The air valves of a robot's gripper ride on its beam, next to the point where the supply conduit arrives. They need a common mount. Datum: a point on the middle line of the beam's top face; x runs along the beam.

- The beam is 80 mm wide, with slots at y = ±20 for M8 screws.
- The valve block is 100 × 70 mm and 53 mm high, 0.62 kg, centred at y = 35. Two M5 screws pass down through it at x = ±40.
- The conduit's clip needs an M6 screw at x = −18, y = −118, so that the conduit can bend to the valves.
- The gripper's mounting plate ends at x = −90, and the beam at x = 170.
- Accelerations reach 2 g, and the conduit tugs in every direction.
- The mass counts against the robot's payload.
- 2,000 a year.

Weight on the gripper is payload lost, so I use aluminium: a 10 mm 6061-T6 plate, laser-cut and tapped, at about 0.86 kg.

It is 160 mm long. That puts the four M8 screws at x = ±65, outside the 100 mm valve block, so the plate can be tightened or removed with the valves in place. It also stays 10 mm clear of the mounting plate.

Across the beam it runs from y = −130 to 70. The near end stops flush with the valve block. The far end reaches 90 mm past the beam to carry the clip, and the 10 mm thickness stiffens this overhang against the conduit's tugging.

The same thickness lets the M5 screws take 7 mm of thread and the M6 10 mm, so no nuts are needed underneath. Corners of 12 mm radius leave no points for the hoses to catch on. The edges round both faces are drawn square, though, and would chafe hoses and conduit: they must be broken by 1 mm after cutting.

The model, in build123d:

```python
"""Valve plate."""

import math
from collections import namedtuple
from build123d import *

Seat = namedtuple("Seat", "name side at d rise cored fit ground", defaults=(0, False, False))  # a round face or bore; at: middles of its floor
Flat = namedtuple("Flat", "name side at w h rise")  # a milled face
Holes = namedtuple("Holes", "name side at d depth kind", defaults=("drilled",))  # at: mouths; drilled, reamed, tapped or fine
WAYS = {"+X": (1, 0, 0), "-X": (-1, 0, 0), "+Y": (0, 1, 0), "-Y": (0, -1, 0), "+Z": (0, 0, 1), "-Z": (0, 0, -1)}


def facing(side, at=(0, 0, 0)):
    """The plane through a point that looks toward a side (a name or a vector)."""
    if isinstance(side, str):
        return Plane(at, (0, 1, 0) if side[1] == "X" else (1, 0, 0), WAYS[side])
    return Plane(at, z_dir=side)


def spots(side, at, offsets):
    """Points beside a point, in the plane that looks toward a side."""
    return [tuple(facing(side, at).from_local_coords((u, v, 0))) for u, v in offsets]


def grid(side, at, w, h):
    return spots(side, at, [(u * w / 2, v * h / 2) for u, v in ((1, 1), (-1, 1), (-1, -1), (1, -1))])


PITCH = {3: 0.5, 4: 0.7, 5: 0.8, 6: 1, 8: 1.25, 10: 1.5, 12: 1.75, 16: 2}
TAP_DRILL = {3: 2.5, 4: 3.3, 5: 4.2, 6: 5, 8: 6.8, 10: 8.5, 12: 10.2, 16: 14}
CLEAR = {3: 3.4, 4: 4.5, 5: 5.5, 6: 6.6, 8: 9, 10: 11, 12: 13.5, 16: 17.5}
LEAD_IN = 0.5
SLOT_PITCH = 40
VALVE_PLATE = (160, 200, 10)
VALVE_PLATE_SCREWS = (130, SLOT_PITCH)
VALVE_PLATE_OFF, VALVE_CLIP, VALVE_AT = (0, -30), (-18, -118), (0, 35)
VALVE_SCREWS = [(-40, 0), (40, 0)]


def rounded_outline(corners):
    """A closed outline through corners (u, v, radius)."""
    with BuildSketch() as outline:
        with BuildLine():
            Polyline(*[c[:2] for c in corners], close=True)
        make_face()
        for u, v, radius in corners:
            if radius:
                fillet(outline.vertices().sort_by_distance((u, v, 0))[0], radius)
    face = outline.face()
    return face if face.normal_at().Z > 0 else -face


def spin(outline, on=Plane.XY, mode=Mode.ADD, blend=0):
    """Revolves an outline of (diameter, height) about a plane's normal; blend rounds its corners where there is room."""
    corners = []
    for before, (d, z), after in zip(outline[-1:] + outline[:-1], outline, outline[1:] + outline[:1]):
        room = min(math.hypot((d - e) / 2, z - h) for e, h in (before, after))
        corners.append((d / 2, z, min(blend, 0.4 * room) if d else 0))
    half = Plane(on.origin, on.x_dir, -on.y_dir) * rounded_outline(corners)
    revolve(half, Axis(on.origin, on.z_dir), mode=mode)


def prism(face, on, start, end, mode=Mode.ADD, taper=0):
    """Extrudes a face along a plane's normal, from one height to another."""
    extrude(on.offset(start) * face, abs(end - start), on.z_dir * math.copysign(1, end - start), taper=taper, mode=mode)


def plate_outline(w, h, r=0, at=(0, 0)):
    return rounded_outline([(at[0] + u * w / 2, at[1] + v * h / 2, r) for u, v in ((1, 1), (-1, 1), (-1, -1), (1, -1))])


def post(side, points, d, start, end, mode=Mode.ADD):
    """Cylinders at points, from one height to another along a side."""
    add([Solid.make_cylinder(d / 2, end - start, facing(side, at).offset(start)) for at in points], mode=mode)


def pierce(points, d, start, end):
    """Plain holes along z."""
    post("+Z", [(*at[:2], 0) for at in points], d, start, end, Mode.SUBTRACT)


def pitch_of(holes):
    return 1 if holes.kind == "fine" else PITCH[holes.d]


def pilot_of(holes):
    """Diameter and depth of the drill that goes before the tap or reamer."""
    if holes.kind == "drilled":
        return holes.d, holes.depth
    if holes.kind == "reamed":
        return holes.d - 0.2 if holes.d <= 13 else math.ceil(2 * holes.d) / 2 - 0.5, holes.depth + 1
    return holes.d - 1 if holes.kind == "fine" else TAP_DRILL[holes.d], holes.depth + 2 * pitch_of(holes)


def machine(cuts):
    """Takes the machined faces, bores and holes out of the piece that is being built."""
    for cut in cuts:
        if isinstance(cut, Flat):
            prism(plate_outline(cut.w, cut.h, 21), facing(cut.side, cut.at), 0, cut.rise + 0.5, Mode.SUBTRACT)
        elif isinstance(cut, Seat) and cut.fit:
            mouth = cut.d + 2 * LEAD_IN
            spin([(0, 0), (cut.d, 0), (cut.d, cut.rise - LEAD_IN), (mouth, cut.rise), (0, cut.rise)], facing(cut.side, cut.at[0]), Mode.SUBTRACT)
        elif isinstance(cut, Seat):
            post(cut.side, cut.at, cut.d, 0, cut.rise + 0.5, Mode.SUBTRACT)
        else:
            post(cut.side, cut.at, cut.d, -cut.depth, 0.5, Mode.SUBTRACT)
            if cut.kind != "drilled":
                d, depth = pilot_of(cut)
                post(cut.side, cut.at, d, -depth, 0, Mode.SUBTRACT)


def lid(outline, thickness, screws, size):
    """A flat lid with its screw holes."""
    prism(outline, Plane.XY, 0, thickness)
    pierce(screws, CLEAR[size], 0, thickness)


VALVE_PLATE_CUTS = [
    Holes("valve screws", "+Z", spots("+Z", (*VALVE_AT, VALVE_PLATE[2]), VALVE_SCREWS), 5, VALVE_PLATE[2] + 2, "tapped"),
    Holes("clip screw", "+Z", [(*VALVE_CLIP, VALVE_PLATE[2])], 6, VALVE_PLATE[2] + 2, "tapped"),
]


def valve_blank():
    with BuildPart(mode=Mode.PRIVATE) as blank:
        lid(plate_outline(*VALVE_PLATE[:2], 12, VALVE_PLATE_OFF), VALVE_PLATE[2], grid("+Z", (0, 0, 0), *VALVE_PLATE_SCREWS), 8)
    return blank.part


with BuildPart() as plate:
    add(valve_blank())
    machine(VALVE_PLATE_CUTS)

result = plate.part
```
